A light-coloured band surrounds the large fixed window in a shuttle's left side. It is made in two halves that meet at the window's middle; design the front half. x runs forward from that middle, z up from the road.

1. Glass edge: z = 1,891 at the top and 340 at the bottom, x = 844 at the front, with corners of about 290 mm radius. Leave a 4 mm open seam.
2. Surrounding panels: their opening reaches z = 1,987.4, z = 237.6 and x = 948.4, with corners of about 370 mm radius. Butt seams are 0.8 mm and filled.
3. Surface, curved both ways: at the window's middle 897 mm from the centre line at z = 1,140, about 793 mm at top and bottom; at the band's front edge about 886 mm at z = 1,140.
4. An oval marker lamp, 55.5 × 32.5 mm, is centred at x = 954, z = 1,152, across the seam.
5. Adhesive on the cage carries the part; the glass is carried separately.
6. 150 a year, outdoors.

Carrying only itself, about 1.3 kg, this part is judged by its surface and its seams. I form it in one C-shaped piece from ABS, 4 mm thick, so that no joint falls in the window's corners. One vacuum-forming mould gives the curve of the side; a router then cuts both edges, and the part is painted.

The band is about 92 to 103 mm wide, and widest in the lower corner. Its inner edge stays 4 mm outside the glass. The outer edge and the end at the window's middle each give up 0.4 mm, half of the filled seam.

The lamp lies across the outer edge, so the frame has an open notch there, 23 mm deep and part of a 58 × 34 mm oval. The neighbouring panel must carry the rest.

ABS moves with heat: over 1,750 mm and 30 °C it grows about 4 mm, so the filled seams have to be tested.

The model, in CadQuery:

```python
"""Pane frame front."""

import math
import cadquery as cq

NOSE_X, NOSE_Z, NOSE_R = 1898, 540, 2070  # foremost point of the capsule, its height, and the radius of the end's profile
HALF_W, WAIST_Z, SIDE_R = 897, 1140, 4450  # the same for the side
ROOF_Z, SILL_Z, SILL_TUCK = 2178, 173, 25
SKIN = 4
BUTT = 0.4
SEAM_Y = 680
PANE = [(0, 1895), (273, 1895, 2500), (772, 1855, 290), (848, 1438, 2100), (848, 788, 1900), (805, 368, 290), (290, 336, 3000), (0, 336)]  # right half: x, z, radius
FRAME = [(0, 1987), (283, 1987, 3000), (863, 1940, 378), (948, 1389, 2200), (948, 838, 2200), (902, 284, 363), (261, 238, 3500), (0, 238)]
LAMP_Z = 1152
MARKER_X, MARKER_SIZE = 954, (58, 34)


def steps(first, last, count):
    return [first + (last - first) * k / (count - 1) for k in range(count)]


def sin(degrees):
    return math.sin(math.radians(degrees))


def cos(degrees):
    return math.cos(math.radians(degrees))


def level(x, y, z):
    """Under 1 inside the capsule, 1 on its skin."""
    length = max(NOSE_X - (z - NOSE_Z) ** 2 / (2 * NOSE_R), 100)
    width = max(HALF_W - (z - WAIST_Z) ** 2 / (2 * SIDE_R) - SILL_TUCK * math.exp(min((SILL_Z - z) / 90, 2)), 100)
    return ((x / length) ** 4 + (z / ROOF_Z) ** 22) ** 1.42 + (y / width) ** 2


def normal(p):
    x, y, z = p.toTuple()
    return cq.Vector(
        level(x + 0.1, y, z) - level(x - 0.1, y, z),
        level(x, y + 0.1, z) - level(x, y - 0.1, z),
        level(x, y, z + 0.1) - level(x, y, z - 0.1),
    ).normalized()


def on_skin(start, way, depth=0):
    """Where a line from inside comes within depth of the skin."""
    way = cq.Vector(*way).normalized()
    (x, y, z), (u, v, w), near, far = start, way.toTuple(), 0, 2400
    for _ in range(24):
        t = (near + far) / 2
        near, far = (t, far) if level(x + u * t, y + v * t, z + w * t) < 1 else (near, t)
    point = cq.Vector(x, y, z) + way * t
    return point - way * (depth / normal(point).dot(way))


def layer(rows, outer, inner):
    """A loft through sections of the skin between two depths. A row is a flat fan of lines (start, way)."""
    sections = []
    for row in rows:
        order = list(range(len(row)))
        top = [on_skin(*line, outer) for line in row]
        under = [on_skin(*line, inner) for line in row]
        sections.append(cq.Wire.assembleEdges([
            cq.Edge.makeSpline(top, parameters=order),
            cq.Edge.makeLine(top[-1], under[-1]),
            cq.Edge.makeSpline(under, parameters=order),
            cq.Edge.makeLine(under[0], top[0]),
        ]))
    return cq.Solid.makeLoft(sections)


def side_layer(outer, inner):
    return layer([[((900 * t, 0, 1000), (1.15 * t, cos(a), sin(a))) for t in steps(-1, 1, 35)] for a in steps(-53, 61, 39)], outer, inner)


def window(plane, half):
    """The right half of a rounded square, with straights and tangent arcs through its corners."""
    points = [cq.Vector(c[0], c[1]) for c in half]
    outline = plane.moveTo(*half[0])
    for before, p, after, corner in zip(points, points[1:], points[2:], half[1:]):
        r = corner[2]
        a, b = (before - p).normalized(), (after - p).normalized()
        angle = a.getAngle(b) / 2
        start = p + a * (r / math.tan(angle))
        middle = p + (a + b).normalized() * (r / math.sin(angle) - r)
        end = p + b * (r / math.tan(angle))
        outline = outline.lineTo(start.x, start.y).threePointArc((middle.x, middle.y), (end.x, end.y))
    return outline.lineTo(*half[-1]).close()


outer = 0
inner = SKIN
back = SEAM_Y + BUTT
depth = back - 950  # the XZ plane faces -y


def side_view():
    return cq.Workplane("XZ", origin=(0, back, 0))


# two halves that fit the router
frame = window(side_view(), FRAME).offset2D(-BUTT).extrude(depth)
pane = window(side_view(), PANE).extrude(depth)
marker = side_view().center(MARKER_X, LAMP_Z).slot2D(*MARKER_SIZE).extrude(depth)

result = frame.cut(pane).cut(marker).intersect(cq.Workplane(obj=side_layer(outer, inner)))
```
